- 300,000 a year: the lid of a toy robot's joint gearbox, which also bears one end of the output shaft and of two gear pins.
- Datum: output axis; x toward the motor; z from the gearbox's middle.
- Case: rim at z 7.6, from x -13.8 to 57.3 and 30.4 wide, wall 1.4 mm at the rim. Bosses for 2.2 mm screws at (9, ±12.4) and (45, -12).
- Output shaft: 7 mm journal beyond a flange that ends at z 3.1; it passes through. A cam beside it starts at 5.4 mm radius.
- Steel pins, 2 mm, end at z 8.3, at (21.3, -6.4) and (14.2, 2.0); their gears end at z 6.9 and 6.7.
- Motor: reaches z 7.5. Its leads leave through a notch in the case's end wall, open at the rim, from y -8 to -3.5.
- Home switch: mounting holes at (-6.65, 8.6) and (-6.65, 2.6); its leads leave here.
- The robot's shell grips the box between two ribs, faces at x 27.6 and 37.4.
- Outside face: z 9.1 at most.
- Load: 0.5 N m at an output gear of 22.4 mm pitch diameter. Greased.

Everything that must line up with the case sits on this one plate, so injection moulding in ABS fixes the positions in the tool. The plate is 1.5 mm thick and fills the space between rim and outside limit.

The output's bearing is a boss that reaches inward to just short of the flange, giving 5.8 mm of length. The gear pushes with 500/11.2 = 45 N. About half comes here, 23/(7 × 5.8) = 0.6 MPa, so a plain hole serves. The pins stand in blind holes with short bosses and lead-ins.

On the assembly line the output shaft enters first, then both pins almost together. A lip 1.6 mm deep, tapered at its edge, enters the case just before the pins reach their holes, and centres the lid. It is cut away at bosses, switch and the motor's leads.

Ears 9.1 mm wide reach 18 mm to each side and key the box between the shell's ribs. Two pegs take the switch, and a 2.4 mm hole lets its leads out.

The part in build123d (millimetres):

```python
"""Gear lid."""

import functools
import math
from build123d import *

LEAST = 0.6
RIB = 1.2
LEAD_IN = 0.4
FAR = 70  # past every edge of the lid
SMALL_SCREW_D = 2.2
FINE = 0.5
COARSE = 0.7
FIRST_PINION = 10
SECOND_WHEEL = 34
SECOND_PINION = 9
OUTPUT_WHEEL = 32
SECOND_TURN, FIRST_TURN = 8, -50  # each axle as seen from the next
FIRST_Z, SECOND_Z, OUTPUT_Z = (-1.5, 1.5, 6.9), (-4.6, 3.5, 6.7), (-4.4, 1.6)
CASE, CASE_ROOM, CASE_WALL = [(-13.8, -15.2, 14.5), (57.3, -15.2, 3), (57.3, 15.2, 3), (-13.8, 15.2, 14.5)], 7.6, 1.5
CASE_SCREWS, CRADLE, CASE_EAR = [(9, 12.4), (9, -12.4), (45, -12)], (27, 38), 18
AXLE_D = 2
AXLE_L = 16
SHAFT_D = 7
LEAF_X = -6.2
LEAF_ROOT = 7
LEAF_LEADS = (-3.4, 10.4)
LID_LIP, AXLE_Z = 1.6, -7.7


def sin(degrees):
    return math.sin(math.radians(degrees))


def cos(degrees):
    return math.cos(math.radians(degrees))


def polar(radius, angle, about=(0, 0)):
    return about[0] + radius * cos(angle), about[1] + radius * sin(angle)


def whole(shapes):
    return Compound(shapes) if isinstance(shapes, list) else shapes


def fused(first, *others):
    return functools.reduce(lambda a, b: whole(a.fuse(b)), others, first)


def less(first, *others):
    return functools.reduce(lambda a, b: whole(a.cut(b)), others, first)


def outline(points, z=0.0):
    """A closed outline through (x, y) points; a point with a third number has its corner rounded by that radius."""
    path = []
    for before, (x, y, *radius), after in zip([points[-1], *points], points, [*points[1:], points[0]]):
        corner = Vector(x, y, z)
        if not radius:
            path.append([corner])
            continue
        a, b = ((Vector(*p[:2], z) - corner).normalized() for p in (before, after))
        half = a.get_angle(b) / 2
        back = radius[0] * cos(half) / sin(half)
        path.append([corner + a * back, corner + (a + b).normalized() * radius[0] * (1 / sin(half) - 1), corner + b * back])
    edges = []
    for here, following in zip(path, [*path[1:], path[0]]):
        edges += [Edge.make_three_point_arc(*here)] if here[1:] else []
        edges.append(Edge.make_line(here[-1], following[0]))
    return Wire(edges)


def grown(points, by):
    """The same outline, further out all round."""
    ring = list(zip([points[-1], *points], points, [*points[1:], points[0]]))
    turn = math.copysign(1, sum(p[0] * b[1] - p[1] * b[0] for _, p, b in ring))
    out = []
    for a, p, b in ring:
        u, v = (Vector(q[1] - r[1], r[0] - q[0]).normalized() * turn for q, r in ((p, a), (b, p)))
        shift = (u + v) * by / (1 + u.dot(v))
        out.append((p[0] + shift.X, p[1] + shift.Y, *(max(r + by * math.copysign(1, u.cross(v).Z * turn), 0.2) for r in p[2:])))
    return out


def prism(points, z0, z1, draft=0.0):
    """The outline at z0, drawn to z1; with draft it narrows on the way."""
    if draft:
        return Solid.make_loft([outline(points, z0), outline(grown(points, -abs(z1 - z0) * math.tan(math.radians(draft))), z1)], ruled=True)
    return Solid.extrude(Face(outline(points, z0)), (0, 0, z1 - z0))


def slab(x0, y0, z0, x1, y1, z1):
    return Solid.make_box(abs(x1 - x0), abs(y1 - y0), abs(z1 - z0), Plane((min(x0, x1), min(y0, y1), min(z0, z1))))


def post(at, radius, z0, z1, draft=0.0):
    """A round post of that radius at z0; with draft it narrows toward z1."""
    plane = Plane((*at[:2], z0), x_dir=(cos(37), sin(37), 0), z_dir=(0, 0, z1 - z0))
    if draft:
        return Solid.make_cone(radius, radius - abs(z1 - z0) * math.tan(math.radians(draft)), abs(z1 - z0), plane)
    return Solid.make_cylinder(radius, abs(z1 - z0), plane)


def spun(points):
    """A body of revolution about Z from a closed outline of (radius, z) points."""
    return Solid.revolve(Face(outline(points)).rotate(Axis.X, 90), 360, Axis.Z)


def lead_in(at, radius, z, inward):
    """The chamfer at a hole's mouth; inward is the way along Z in which the hole runs."""
    return post(at, radius + LEAD_IN, z, z + inward * (LEAD_IN + 0.05), 45)


SECOND_AT = polar(COARSE * (OUTPUT_WHEEL + SECOND_PINION) / 2, SECOND_TURN)
FIRST_AT = polar(FINE * (SECOND_WHEEL + FIRST_PINION) / 2, FIRST_TURN, SECOND_AT)
CASE_FACE = CASE_ROOM + CASE_WALL
CLUTCH_FLANGE = OUTPUT_Z[1] + 1.5
LEAF_BASE, LEAF_PEG = (LEAF_X - 0.45, LEAF_ROOT + 1.6), (LEAF_X - 0.45, LEAF_ROOT - 4.4)  # the two pegs of the home switch


def axle_bore(z0, z1, radius=AXLE_D / 2 + 0.07):
    """Cored from both ends."""
    flare = radius + (z1 - z0) / 2 * sin(LEAST)
    return spun([(0, z0), (flare, z0), (radius, (z0 + z1) / 2), (flare, z1), (0, z1)])


def lid_lip():
    """It enters the case, and centres the lid, before the axles meet their holes."""
    edge, knee = grown(CASE, 0.03 - CASE_WALL), CASE_ROOM - LID_LIP / 2
    ring = less(fused(prism(edge, CASE_ROOM, knee), prism(edge, knee, CASE_ROOM - LID_LIP, 30)), prism(grown(edge, -RIB), CASE_ROOM, 0))
    gaps = [slab(x - 3, y - 4, 0, x + 3, y + 4, CASE_FACE) for x, y in (*CASE_SCREWS, LEAF_BASE)]
    return less(ring, *gaps, slab(CASE_SCREWS[2][0], -FAR, 0, FAR, -2.5, CASE_FACE), slab(LEAF_BASE[0], LEAF_BASE[1], 0, 0, FAR, CASE_FACE)).solids()


with BuildPart() as lid:
    add(prism(CASE, CASE_ROOM, CASE_FACE))
    add(slab(CRADLE[0] + 0.95, -CASE_EAR, CASE_ROOM, CRADLE[1] - 0.95, CASE_EAR, CASE_FACE))  # ears that key it between two ribs
    add(lid_lip())
    add(post((0, 0), 5.1, CLUTCH_FLANGE + 0.15, CASE_ROOM, -1))
    for at, top in ((FIRST_AT, FIRST_Z[2]), (SECOND_AT, SECOND_Z[2])):
        add(post(at, 2.1, top + 0.15, CASE_ROOM))
        add([post(at, AXLE_D / 2 + 0.03, top, AXLE_Z + AXLE_L + 0.05), lead_in(at, AXLE_D / 2, top + 0.15, 1)], mode=Mode.SUBTRACT)
    add([post(LEAF_BASE, 0.75, CASE_ROOM, CASE_ROOM - 3), post(LEAF_PEG, 0.75, CASE_ROOM, CASE_ROOM - 0.8)])
    add(post(LEAF_LEADS, 1.2, CASE_ROOM, CASE_FACE), mode=Mode.SUBTRACT)  # way out for the switch's leads
    with Locations(*CASE_SCREWS):
        Hole(SMALL_SCREW_D / 2 + 0.1)
    add([axle_bore(CLUTCH_FLANGE, CASE_FACE, SHAFT_D / 2 + 0.1), lead_in((0, 0), SHAFT_D / 2 + 0.1, CLUTCH_FLANGE + 0.15, 1)], mode=Mode.SUBTRACT)

result = lid.part
```
